- Fills the gap between a drone's small camera and the side plate that carries it, and limits the camera's tilt to between level and 40° up.
- Datum: the tilt axis, with z = 0 on the camera's side face.
- Camera: flat back 7 mm behind the axis, M2 thread 4 mm deep in its side. A finger turns it against friction.
- Side plate: 3 mm thick, inner face at z = 15. It has a 4.2 mm hole, 6 mm from the axis and 20° below straight aft.
- One M2 × 22 screw with a 1 mm washer passes from outside through plate and insert into the camera.
- The same piece should fit left and right.
- Loads are the screw's clamping and a finger's push.
- Outdoors, with vibration. 1,000 a year.

Spacer, angle stop and locating peg can be one piece, whose shape suits printing in PA12 powder. A round body, 18 mm across and 15 mm long, fills the gap exactly. The screw then passes 1 + 3 + 15 = 19 mm and enters the camera by 3 mm, short of its 4 mm thread. The bore is 2.4 mm.

A lug reaches 4 mm past the camera's side, behind its back. Its face is a shallow roof with two 20° slopes. The camera's flat back swings past the ridge and lies flat on one slope at each end of travel, which gives 40° between firm stops.

A 3.8 mm peg, 2.5 mm long, enters the side plate's hole and stops the insert from turning with the camera. Peg and ridge lie on one line, 20° below aft, and the piece is symmetrical about it. So one print fits both sides.

CAD program (build123d, mm):

```python
"""Camera insert. z runs from the camera's side out to the cheek, which is the side plate; y points 20° below straight aft. The camera's back rocks on the roof-shaped lug, which ends its tilt both ways."""

import math
from build123d import *

UP = (Align.CENTER, Align.CENTER, Align.MIN)
PLATE_T = 3
CHEEK_X = 26
CAMERA_W = 19
CAMERA_DEPTH = 14
CAMERA_MOST = 40
PEG_D, PEG_AT, PEG_L = 3.8, 6, 2.5  # clocks the insert on the cheek
INSERT_D, INSERT_BORE, LUG_W, LUG_BACK, LUG_L = 18, 2.4, 9, 11.5, 4
INSERT_L = CHEEK_X - PLATE_T / 2 - CAMERA_W / 2  # fills the gap: one screw clamps cheek, insert and camera together


def both_sides(half):
    """A closed outline from its +x half."""
    return half + [(-x, y) for x, y in reversed(half)]


slope = math.radians(CAMERA_MOST / 2)
ridge = CAMERA_DEPTH / 2 / math.cos(slope)
with BuildPart() as insert:
    Cylinder(INSERT_D / 2, INSERT_L, align=UP)
    with BuildSketch(Plane.XY.offset(-LUG_L)):
        Polygon((0, ridge), *both_sides([(LUG_W / 2, ridge + LUG_W / 2 * math.tan(slope)), (LUG_W / 2, LUG_BACK)]), align=None)
    extrude(amount=LUG_L + INSERT_L)
    with Locations((0, PEG_AT, INSERT_L)):
        Cylinder(PEG_D / 2, PEG_L, align=UP)
    chamfer(insert.edges().group_by(Axis.Z)[-1], 0.5)
    Hole(INSERT_BORE / 2)

result = insert.part
```
